A gantry's toothed rack needs a true seat 35 mm above a welded steel frame, and this piece is one half of it; two go into each machine, 120 a year. Measured from the track's middle, the rack runs to 1340 mm, with M6 x 25 screws at 62.5 mm and then every 125 mm, their heads bearing 12 mm above the seat. Its back lies 8 mm inboard of the screw line. Further out come a limit switch with M3 screws at 1424.5 and 1443.5 mm, and an end stop that reaches from 1530 to 1580 mm, with M8 screws at 1550 and 1569 mm. The pinion pushes 1.0 kN along the rack, 2.5 kN at peak, and presses it inboard with a third of that. The stop takes about 2 kN, 33 mm above the seat. There is room for 35 mm inboard of the screw line and 21 mm outboard, where the folds of the track's bellows begin.

Straightness matters more than strength, and welding would spoil a finished seat. So a bar of S235 is sawn to 1590 mm and welded to the frame, and everything precise is milled, drilled and tapped after the frame's stress relief.

The body is 35 mm wide and 35 mm high. Along the rack's 1340 mm a shoulder stands 3 mm above the seat, with its face 8 mm inboard of the screw line. The rack is pushed against it at assembly, which sets it straight. The shoulder also takes the pinion's sideways push, up to 0.9 kN, so the eleven M6 screws hold against the thrust alone.

The M6 threads go 15 mm deep and stay blind, well short of the frame. The bar runs 10 mm past the stop's foot, so the stop is supported over its whole length. The seat stays bare when the frame is coated.

CAD program (CadQuery, mm):

```python
"""Mirrored rack bed. x = 0 is the screw line, and inboard is -x. y and z are the machine's: the track's middle is y = 2310.5, the frame's top z = 652 and the seat z = 687."""

import math
import cadquery as cq

SHEET = 1.5
PITCH = {3: 0.5, 4: 0.7, 5: 0.8, 6: 1.0, 8: 1.25, 12: 1.75, 16: 2.0, 20: 2.5}


def pm(half, centre=0):
    return centre - half, centre + half


def mid(span):
    return (span[0] + span[1]) / 2


def row(centre, pitch, count):
    return tuple(centre + pitch * (k - (count - 1) / 2) for k in range(count))


GANTRY_AT = 1766
UPRIGHT_Y = (14, 565)
Y_RANGE = (-955, 1465)
RACK_BACK = 8
RACK_HEIGHT = 19
RACK_SINK = 7
RACK_HOLES = 125
SHOULDER = 3  # the datum edge beside each long rail and rack
BUFFER_NOSE = 14
BUFFER_STROKE = 20
BUFFER_CAP = 12
BUFFER_LONG = BUFFER_NOSE + BUFFER_STROKE + BUFFER_CAP
SENSOR, SENSOR_LEAD, RISER = (30, 18, 10), 50, (32, 20, 12)
SENSOR_X = BUFFER_LONG + SENSOR_LEAD
BED_TOP = 652
Y_MID = GANTRY_AT + mid(UPRIGHT_Y) + mid(Y_RANGE)  # the middle of the gantry's track
Y_RACK_LONG, RACK_BED, RACK_BED_LONG = 2680, 35, 1590
RACK_Z = BED_TOP + RACK_BED
Y_STOP_AT = GANTRY_AT + UPRIGHT_Y[1] - SHEET + Y_RANGE[1] + BUFFER_LONG

# the y of each screw on the screw line
RACK_SCREWS = [
    y
    for y in row(Y_MID, RACK_HOLES, int((Y_RACK_LONG - 40) // RACK_HOLES) + 1)
    if Y_MID < y < Y_MID + RACK_BED_LONG
]
STOP_SCREWS = [Y_STOP_AT + 20, Y_STOP_AT + 39]
SENSOR_SCREWS = pm(9.5, Y_STOP_AT - SENSOR_X)


def tap_blind(body, d, length, ys, height):
    """Thread two pitches past the screw's tip, the core two pitches more, and the drill's point."""
    pitch = PITCH[d]
    core, depth = round(d - pitch, 1), length + 4 * pitch
    thread = length + 2 * pitch
    point = core / 2 / math.tan(math.radians(59))
    tool = (
        cq.Workplane("XZ")
        .polyline([
            (0, 0),
            (d / 2, 0),
            (d / 2, -thread),
            (core / 2, -thread),
            (core / 2, -depth),
            (0, -depth - point),
        ])
        .close()
        .revolve(360, (0, 0), (0, 1))
    )
    for y in ys:
        body = body.cut(tool.translate((0, y, RACK_Z + height)))
    return body


part = (
    cq.Workplane("XY", origin=(0, Y_MID, BED_TOP))
    .box(RACK_BED, RACK_BED_LONG, RACK_BED, centered=(True, False, False))
)
shoulder = (
    cq.Workplane("XY", origin=(-RACK_BED / 2, Y_MID, RACK_Z))
    .box(RACK_BED / 2 - RACK_BACK, Y_RACK_LONG / 2, SHOULDER, centered=False)
)
part = part.union(shoulder)

part = tap_blind(part, 6, 25, RACK_SCREWS, RACK_HEIGHT - RACK_SINK)
part = tap_blind(part, 8, 25, STOP_SCREWS, 9)
part = tap_blind(part, 3, 25, SENSOR_SCREWS, RISER[2] + SENSOR[2] - 3.5)

result = part
```
